We need 2,000 a year of the plate that carries a 43 kg indoor robot's running gear. Datum: midway between the drive wheels, y rearward, mm. Underside 84 above the floor; room 474 × 522, corners R89.

- Posts, M6: (±180, ±125).
- Pivot brackets, M5: x ±111.5 and ±134.5, y −75 and −43; 4 mm dowels at x ±123, same y.
- Rear casters, M5: 46 square round (±140, 188).
- Battery cradle below, M5: (±30, ±150); battery lead (−112, 106).
- M4: tray (±200, ±112), (0, −180), (0, 238); skirt (±120, 229); buffers (±123, 38.2), (±123, −124.5); wheel guards (±185, ±102.5); lidar (±42, −226), 58 wide and fitted from below; fan, 50 square round (0, 195).
- M12 sensors: (±201, ±202).

Tyres 165 × 45 at x ±185, axle clamps 30 × 45 at (±123, 0) with the motor leads inboard of them at x ±90, and 60 mm caster blocks at (±140, −180) move through it. They swing about an axis at y −56, 126 above the floor, the tyres 4.5° down and 6° up. Boards above, and screws round (±68, ±175), are reached from below. Each bracket brings 300 N over a threshold.

The plate joins two pivots, two casters and four posts, and hands must reach through it. I cut it from 5 mm S235 by laser. Five millimetres gives the M5 screws a thread as long as their diameter, so no nuts are needed.

The outline is 466 × 514, which leaves 4 mm to the skirt all round. Open bays at the sides clear tyres, axles and motor leads. Windows of 67 × 74 let the caster blocks swing. A hatch up to 164 × 276 in the middle gives access to the boards, and the battery hung below can shut it. A notch 62 wide at the front lets the lidar in from below, and four 28 mm holes let a screwdriver through to the parts above.

Dowel holes are reamed to 3.98, so the 4 mm dowels sit tight and fix the brackets. They are made in one jig with the tapped holes. Zinc plating keeps rust off; the precise holes are masked.

The part in build123d (millimetres):

```python
"""Lower plate."""

import math
from build123d import *

HALF_W = 226
HALF_L = 250
END_R = 640
CORNER_R = 78
LIDAR_Y = -226
REAR_CUPS = [(x, 229) for x in (-120, 120)]
DECK_RIBS_Y = (-175, -90, 0, 90, 175)
TRAY_CUPS = [(x, y) for x in (-200, 200) for y in (-112, 112)] + [(0, -180), (0, 238)]
GROMMET_HOLE = 24
LOWER_Z = 84
LOWER_T = 5
TRACK = 370
CASTER_X, NOSE_Y, REAR_CASTER_Y = 140, -180, 188
FRONT_CASTERS, REAR_CASTERS = ([(x, y) for x in (-CASTER_X, CASTER_X)] for y in (NOSE_Y, REAR_CASTER_Y))
CASTER_HOLES = 46
CASTER_PLATE = 60
POSTS = [(x, y) for x in (-180, 180) for y in (-125, 125)]
PIVOT_Y = -56
ARM_X = (98, 148)
SPACER_ROOM = 7
ARM_MID = sum(ARM_X) / 2
BRACKET_ROWS = (PIVOT_Y - 19, PIVOT_Y + 13)
BRACKET_BOLTS, BRACKET_DOWELS = [(ARM_MID + x, y) for x in (-11.5, 11.5) for y in BRACKET_ROWS], [(ARM_MID, y) for y in BRACKET_ROWS]
DOWEL_D = 4
DOWEL_TIGHT = DOWEL_D - 0.02
BUFFERS = [(ARM_MID, 38.2), (ARM_MID, -124.5)]
GUARD_Y = 94.5
GUARD_BOLT_Y = GUARD_Y + 8
CRADLE_BOLTS = [(x, y) for x in (-30, 30) for y in (-150, 150)]
BATTERY_LEAD = (-112, 106)
HATCH = (82, 138)
LIDAR_FEET = [(-42, LIDAR_Y), (42, LIDAR_Y)]
FLOOR_SENSORS = [(x, y) for y in (-202, 202) for x in (201, -201)]
SENSOR_D = 12
FAN_AT = (0, 195)
FAN_HOLES = 50


def both(half):
    """An outline from its right half."""
    return half + [(-x, *rest) for x, *rest in reversed(half)]


def path(points, close=False):
    """Edges through points (x, y) or (x, y, radius of that corner)."""
    spots, count, edges, ends = [Vector(*p[:2]) for p in points], len(points), [], []
    for k, (spot, point) in enumerate(zip(spots, points)):
        if len(point) < 3:
            ends.append((spot, None, spot))
            continue
        back, on = (spots[k - 1] - spot).normalized(), (spots[(k + 1) % count] - spot).normalized()
        half = math.acos(back.dot(on)) / 2
        a, b = (spot + way * (point[2] / math.tan(half)) for way in (back, on))
        ends.append((a, Edge.make_three_point_arc(a, spot + (back + on).normalized() * (point[2] / math.sin(half) - point[2]), b), b))
    for k, (_, arc, end) in enumerate(ends):
        edges += [arc] if arc else []
        if (close or k < count - 1) and (ends[(k + 1) % count][0] - end).length > 1e-6:
            edges.append(Edge.make_line(end, ends[(k + 1) % count][0]))
    return Wire(edges)


def outline(points, grow=0):
    """The face inside a closed path, grown or shrunk all round."""
    wire = path(points, close=True)
    face = Face(wire.offset_2d(grow, Kind.INTERSECTION) if grow else wire)
    return face if face.normal_at().Z > 0 else -face


def level(z):
    return Plane.XY.offset(z)


def bore(plane, at, d, start, end):
    """A plain round from start to end along the plane's normal."""
    return plane * Pos(*at, min(start, end)) * Solid.make_cylinder(d / 2, abs(end - start))


def oblong(x, y, r=0):
    """A rectangle between the given pairs, with round corners."""
    return outline([(a, b, r) if r else (a, b) for a, b in ((x[0], y[0]), (x[1], y[0]), (x[1], y[1]), (x[0], y[1]))])


def square(pitch, centre=(0, 0)):
    return [(centre[0] + a * pitch / 2, centre[1] + b * pitch / 2) for a in (-1, 1) for b in (-1, 1)]


def either(spots):
    """Spots on the right, and their twins on the left."""
    return [(hand * x, *rest) for hand in (1, -1) for x, *rest in spots]


def holes(plane, start, end, *sets):
    """Plain holes along the plane's normal; each set is a diameter and its spots."""
    return [bore(plane, at, d, start, end) for d, spots in sets for at in spots]


CORNER = Vector(HALF_W - CORNER_R, math.sqrt((END_R - CORNER_R) ** 2 - (HALF_W - CORNER_R) ** 2) - END_R + HALF_L)
END_ANGLE = math.degrees(math.asin(CORNER.X / (END_R - CORNER_R)))


def on_corner(angle, out, end):
    """A point of the right front (end -1) or rear (end 1) corner; angle 90 is where the flat side begins."""
    turn = math.radians(angle)
    return Vector(CORNER.X + (CORNER_R + out) * math.sin(turn), end * (CORNER.Y + (CORNER_R + out) * math.cos(turn)))


def plan(out):
    """The outline: flat sides, arched ends and round corners, grown by out beyond HALF_W and HALF_L."""
    edges = []
    for turn in (0, 180):
        a, b = on_corner(END_ANGLE, out, -1), on_corner(90, out, -1)
        half = [Edge.make_three_point_arc((-a.X, a.Y), (0, -HALF_L - out), a), Edge.make_three_point_arc(a, on_corner(50, out, -1), b),
                Edge.make_line(b, (b.X, -b.Y)), Edge.make_three_point_arc((b.X, -b.Y), on_corner(50, out, 1), (a.X, -a.Y))]
        edges += [e.rotate(Axis.Z, turn) for e in half]
    return Face(Wire(edges))


NOSE_BOLTS, CASTER_BOLTS = ([spot for at in row for spot in square(CASTER_HOLES, at)] for row in (FRONT_CASTERS, REAR_CASTERS))
DRIVER_HOLES = either([(68, y) for y in DECK_RIBS_Y[::4]])  # a driver reaches the screws of deck and power board through these
GUARD_BOLTS = either([(TRACK / 2, y) for y in (-GUARD_BOLT_Y, GUARD_BOLT_Y)])

x, y = HATCH
with BuildPart() as plate:
    with BuildSketch(level(LOWER_Z)):
        add(plan(7))
        bay = [(260, -92), (160, -92, 6), (160, -28, 6), (102, -28, 6), (102, -12, 4), (85, -12, 8), (85, 12, 8), (102, 12, 4), (102, 30, 6), (160, 30, 6), (160, 92, 6), (260, 92)]
        add([outline(bay), outline([(-x, *rest) for x, *rest in bay])], mode=Mode.SUBTRACT)  # wheel, axle clamp and motor cable
        with Locations(*FRONT_CASTERS):
            RectangleRounded(CASTER_PLATE + SPACER_ROOM, CASTER_PLATE + 2 * SPACER_ROOM, 4, mode=Mode.SUBTRACT)
        add(outline(both([(x, -y, 20), (x, -36, 6), (64, -18, 6), (64, 18, 6), (x, 36, 6), (x, y, 6)])), mode=Mode.SUBTRACT)  # boards and plugs are reached from below
        add(oblong((-31, 31), (-270, LIDAR_Y + 26), 4), mode=Mode.SUBTRACT)  # and so is the lidar
    extrude(amount=LOWER_T)
    add(holes(level(LOWER_Z), -1, LOWER_T + 1, (54, [FAN_AT]), (28, DRIVER_HOLES), (GROMMET_HOLE, [BATTERY_LEAD]), (SENSOR_D + 0.4, FLOOR_SENSORS), (6.6, POSTS),
              (5, either(BRACKET_BOLTS) + CASTER_BOLTS + CRADLE_BOLTS), (DOWEL_TIGHT, either(BRACKET_DOWELS)),
              (4, REAR_CUPS + TRAY_CUPS + either(BUFFERS) + GUARD_BOLTS + LIDAR_FEET + square(FAN_HOLES, FAN_AT))), mode=Mode.SUBTRACT)

result = plate.part
```
